The left slider carries one side of a highchair's seat on the front leg. 30,000 a year.

Datum: the height pin's axis, where it crosses the leg's axis. Up and down are along the leg, ahead and behind square to it.
- Leg: painted flat oval tube, 35 mm across the chair × 25 mm; it leans back 20°.
- Height pin: 6 mm, enters from behind and draws back 7.4 mm. Its head is 11 mm across and 2.5 mm thick; its spring is 9 mm in diameter and 22 mm long.
- Release lever: turns on an 8 mm post, 24 mm behind and 31 mm up. Its finger, 4 mm thick, lies between the pin's head and the rear guide; its handle, 4 mm thick and 30 mm inboard, comes out above and behind.
- Seat arm: its flat face lies 38 mm inboard. M5 screws at 24 mm ahead and 30 mm behind, both 23 mm down; a 3.5 mm screw 18 mm ahead, 73 mm up.
- Rear bow: 4.8 mm screws from inboard, 77 mm behind at 46 mm up and 78 mm behind at 26 mm up.

Loads: 141 N on the pin, and 21 N m tipping the seat forward. It must slide freely despite spilt food.

Tipping governs the shape, so the slider grips the leg with two collars set well apart: 30 mm long below and 35 mm above, 122 mm between centres. Their bores widen toward the slider's ends, so the leg bears at the inner edges, 90 mm apart, and the 21 N m becomes about 230 N on each. Between them the outer side is open and only the inner half joins the collars, so dirt can fall out and the leg rubs in two places.

The bores have about 0.3 mm of play a side inside and 0.65 mm at their ends; that taper is the mould's draft.

PA6-GF30 suits the pin's guides. Two ribs, each about 3 mm thick, hold it in a 6.3 mm bore. With 141 N on the pin, the front one takes about 220 N, or 12 MPa. A third rib seats the spring, and another guides the spring and stops the lever.

A tail behind the leg houses this mechanism and the bow's screw posts. Flat 3 mm ears lie against the arm. The mould parts in steps, with slides for both bores and the pin.

CAD program (FreeCAD, mm):

```python
"""Slider left. The origin is the datum; y points up the leg and z outboard.

x points ahead, until the last line mirrors the part and it points behind.
"""

import FreeCAD as App
import Part
from FreeCAD import Vector
from math import copysign, cos, radians, sin, sqrt, tan

WALL, RIB, PLAY = 2.5, 1.8, 0.3
DRAFT, CORE_DRAFT = 1, 0.6
SCREW_HOLE = 3.8
BIG_PILOT = 3.85
TUBE_DEEP = 25
TUBE_WIDE = 35
SLIDER_LOW, SLIDER_TOP, SLIDER_WINDOW, SLIDER_BACK, EAR = -113, 42, (-83, 7), -38, 3
TAIL_SIDE = [(20, -9, 8), (20, 42, 8), (-36, 42, 25), (-68, 67, 16), (-92, 67, 12), (-92, 14, 12), (-56, -9, 30)]
TAIL_PLAN = [(30, -50), (30, 11), (-56, 11, 30), (-100, -14), (-100, -50)]
RODS = [(24, -23), (-30, -23)]
ROD_THREAD = 5
EAR_SCREW = (18, 73)
LEVER_PIVOT = (-24, 31)
LEVER_POST = 8
LEVER_THICK = 4
HANDLE_Z = -30
PIN_SPRING_LONG = 22
PIN_D = 6
PIN_HEAD_THICK = 2.5
PIN_GUIDES = [(-17.9, -14.5), (-25.3, -22)]
FINGER_WIDE = 4
BOW_AT = (-92, 64)
BOW_TILT = 20
BOW_SCREWS = [(8, -22), (0, -40)]


def turned(point, angle, origin=(0, 0)):
    """A point of a frame that stands at origin, turned by angle."""
    c, s = cos(radians(angle)), sin(radians(angle))
    return origin[0] + point[0] * c - point[1] * s, origin[1] + point[0] * s + point[1] * c


def outline(corners, z, inset=0):
    """A wire at z through corners (x, y) or (x, y, radius), set in all round by inset."""
    points = [Vector(c[0], c[1], z) for c in corners]
    ways = [(b - a).normalize() for a, b in zip(points, points[1:] + points[:1])]
    hand = copysign(1, sum(a.cross(b).z for a, b in zip(points, points[1:] + points[:1])))
    bends = []
    for k, corner in enumerate(corners):
        before, after = ways[k - 1], ways[k]
        along, across = before.dot(after), before.cross(after).z
        point = points[k] + Vector(0, 0, hand).cross(before + after) * (inset / (1 + along))
        if corner[2:]:
            radius = corner[2] - inset * copysign(1, hand * across)
            reach = radius * abs(across) / (1 + along)
            middle = point + (after - before).normalize() * (radius / sqrt((1 + along) / 2) - radius)
            bends.append((point - before * reach, middle, point + after * reach))
        else:
            bends.append((point,))
    edges = []
    for bend, following in zip(bends, bends[1:] + bends[:1]):
        if len(bend) == 3:
            edges.append(Part.Arc(*bend).toShape())
        edges.append(Part.LineSegment(bend[-1], following[0]).toShape())
    return Part.Wire(edges)


def mirrored(corners):
    return corners + [(-c[0], *c[1:]) for c in reversed(corners) if c[0]]


def rectangle(x0, x1, y0, y1):
    return [(x0, y0), (x1, y0), (x1, y1), (x0, y1)]


def pad(corners, z0, z1, lean=DRAFT, inset=0):
    """The outline drawn from z0 to z1, narrowing by the draft."""
    narrower = inset + abs(z1 - z0) * tan(radians(lean))
    return Part.makeLoft([outline(corners, z0, inset), outline(corners, z1, narrower)], True, True)


def prism(corners, rotation, start, end, inset=0):
    body = Part.Face(outline(corners, start, inset)).extrude(Vector(0, 0, end - start))
    body.Placement = App.Placement(Vector(0, 0, 0), rotation)
    return body


def pin(at, d, z0, z1, lean=CORE_DRAFT):
    """A boss or a cored hole, d across at z0 and narrowing toward z1."""
    high, foot, way = abs(z1 - z0), Vector(*at, z0), Vector(0, 0, copysign(1, z1 - z0))
    if lean:
        return Part.makeCone(d / 2, d / 2 - high * sin(radians(lean)), high, foot, way)
    return Part.makeCylinder(d / 2, high, foot, way)


def rib(a, b, z0, z1, thick=RIB):
    """A rib that runs along x or y."""
    (x0, x1), (y0, y1) = map(sorted, zip(a, b))
    return pad(rectangle(x0 - thick / 2, x1 + thick / 2, y0 - thick / 2, y1 + thick / 2), z0, z1, lean=CORE_DRAFT)


def oval(half_x, half_y, radius):
    """A flat oval whose flats lean by the draft."""
    lean = half_y * sin(radians(DRAFT))
    return mirrored([(half_x - lean, -half_y, radius), (half_x, 0), (half_x - lean, half_y, radius)])


ALONG_X = App.Rotation(Vector(1, 1, 1), 120)  # faces drawn in y and z, extruded along x
ALONG_Y = App.Rotation(Vector(1, 0, 0), -90)  # faces drawn in x and -z, extruded along y
DOWN_Y = App.Rotation(Vector(1, 0, 0), 90)  # faces drawn in x and z, extruded along -y


def tail_body(inset=0):
    body = pad(TAIL_SIDE, SLIDER_BACK, 15, inset=inset).common(prism(TAIL_PLAN, DOWN_Y, -100, 100, inset))
    edges = [
        e for e in body.Edges
        if e.BoundBox.ZMin > SLIDER_BACK + 1
        and e.Length < 60
        and not (isinstance(e.Curve, Part.Line) and abs(e.tangentAt(e.FirstParameter).y) > 0.999)
    ]
    return body.makeFillet(5.5 - inset, edges).common(
        pad(rectangle(-120, -13.4 - 2.2 * (inset > 0), -40, 90), SLIDER_BACK, 15)
    )


def slot(y, inset=0):
    """The outline of a bore at y."""
    radius, half = (TUBE_DEEP + 1.3) / 2 - inset, (TUBE_WIDE - TUBE_DEEP) / 2
    a, b = Vector(radius, y, -half), Vector(radius, y, half)
    c, d = Vector(-radius, y, half), Vector(-radius, y, -half)
    return Part.Wire([
        Part.LineSegment(a, b).toShape(),
        Part.Arc(b, Vector(0, y, half + radius), c).toShape(),
        Part.LineSegment(c, d).toShape(),
        Part.Arc(d, Vector(0, y, -half - radius), a).toShape(),
    ])


def slider_bores():
    """The bores of the two collars, widening toward the ends."""
    return [Part.makeLoft([slot(end), slot(mid, abs(mid - end) * tan(radians(CORE_DRAFT)))], True, True)
            for end, mid in zip((SLIDER_LOW, SLIDER_TOP + 1), SLIDER_WINDOW)]


SLIDER_STEP = [(-48, 0), (-37, SLIDER_BACK)]
BOW_POSTS = [turned(p, BOW_TILT, BOW_AT) for p in BOW_SCREWS]
PIN_X = PIN_GUIDES[1][0] - FINGER_WIDE
PIN_SEAT = PIN_X - PIN_HEAD_THICK - PIN_SPRING_LONG


def make_slider():
    low, high = SLIDER_WINDOW
    sleeve = prism(oval(16.3, 21, 15.5), ALONG_Y, SLIDER_LOW, SLIDER_TOP + 1)

    left, right = [rib((at, SLIDER_TOP), (at, 90), SLIDER_BACK + 1, -22, 3.2) for at in (-4, 9)]
    gussets = left.fuse(right).common(
        prism([(40, SLIDER_BACK), (40, -22), (46, -22), (92, SLIDER_BACK + 1)], ALONG_X, -20, 20)
    )

    half = 16.3 - SLIDER_BACK * sin(radians(DRAFT))
    housing = (
        pad(rectangle(-half, half, -60, SLIDER_TOP), SLIDER_BACK, 0)
        .cut(prism([*SLIDER_STEP, (-70, SLIDER_BACK), (-70, 0)], ALONG_X, -20, 20))
        .fuse(tail_body())
        .fuse(pad([(14, -36), (37, -36, 12.5), (37, -10, 12.5), (14, -4)], SLIDER_BACK, SLIDER_BACK + EAR))
        .fuse(pad([(-14, -8), (-43, -6), (-43, -36, 12), (-14, -36)], SLIDER_BACK, SLIDER_BACK + EAR))
        .fuse(pad([(-22, 40.5), (16, 40.5), (29, 73, 8), (-22, 128, 5)], SLIDER_BACK, SLIDER_BACK + EAR))
        .fuse(gussets)
    )
    for pocket in (tail_body(WALL), *slider_pockets()):
        housing = housing.cut(pocket)

    inside = rib((PIN_SEAT, 6.7), (PIN_SEAT + 17.4, 6.7), 15, -7)  # guides the spring, and stops the lever
    for ends in (*PIN_GUIDES, (PIN_SEAT - 2.2, PIN_SEAT + 0.15)):
        inside = inside.fuse(pad(rectangle(*ends, -12, 7.5), 15, -7, lean=CORE_DRAFT))
    for p in BOW_POSTS:
        inside = inside.fuse(pin(p, 9.8, 15, SLIDER_BACK))
    inside = inside.fuse(pin(LEVER_PIVOT, LEVER_POST + 0.5, 15, SLIDER_BACK))
    inside = inside.common(tail_body(WALL / 2))

    slider = (
        sleeve
        .common(pad(rectangle(-30, 30, -150, SLIDER_TOP), SLIDER_BACK, 30))
        .cut(prism([(low - 1, 25), (low, -1, 9), (high, -1, 9), (high + 1, 25)], ALONG_X, -20, 20))
        .fuse(housing)
        .fuse(inside)
    )
    holes = [*slider_bores(), slider_window(), pin_bore()]
    holes += [pin(p, BIG_PILOT, SLIDER_BACK, -5) for p in BOW_POSTS] + [pin(LEVER_PIVOT, 4.5, SLIDER_BACK, 7.5)]
    holes += [pin(p, ROD_THREAD + PLAY, SLIDER_BACK, SLIDER_BACK + EAR, 0) for p in RODS]
    holes.append(pin(EAR_SCREW, SCREW_HOLE, SLIDER_BACK, SLIDER_BACK + EAR, 0))
    for hole in holes:
        slider = slider.cut(hole)
    return slider.removeSplitter()


def slider_window():
    return prism(oval(13.2, 18.2, 12.6), ALONG_Y, *SLIDER_WINDOW)


def pin_bore():
    """Through both guides of the height pin; its core comes in through the tail and the spring's seat."""
    return Part.makeCylinder((PIN_D + PLAY) / 2, 100 - TUBE_DEEP / 2, Vector(-100, 0, 0), Vector(1, 0, 0))


def slider_pockets():
    """Inboard of the leg, and where the lever's handle comes out."""
    return [pad(rectangle(-13.6, 14.3, SLIDER_STEP[0][0], SLIDER_TOP - WALL), SLIDER_BACK, -13),
            pad([(-19.5, 30), (-19.5, 75), (-62, 75), (-62, 52), (-44, 30)], SLIDER_BACK, HANDLE_Z + LEVER_THICK / 2 + 0.6)]


slider = make_slider()

result = slider.mirror(Vector(0, 0, 0), Vector(1, 0, 0))
Part.show(result)
```
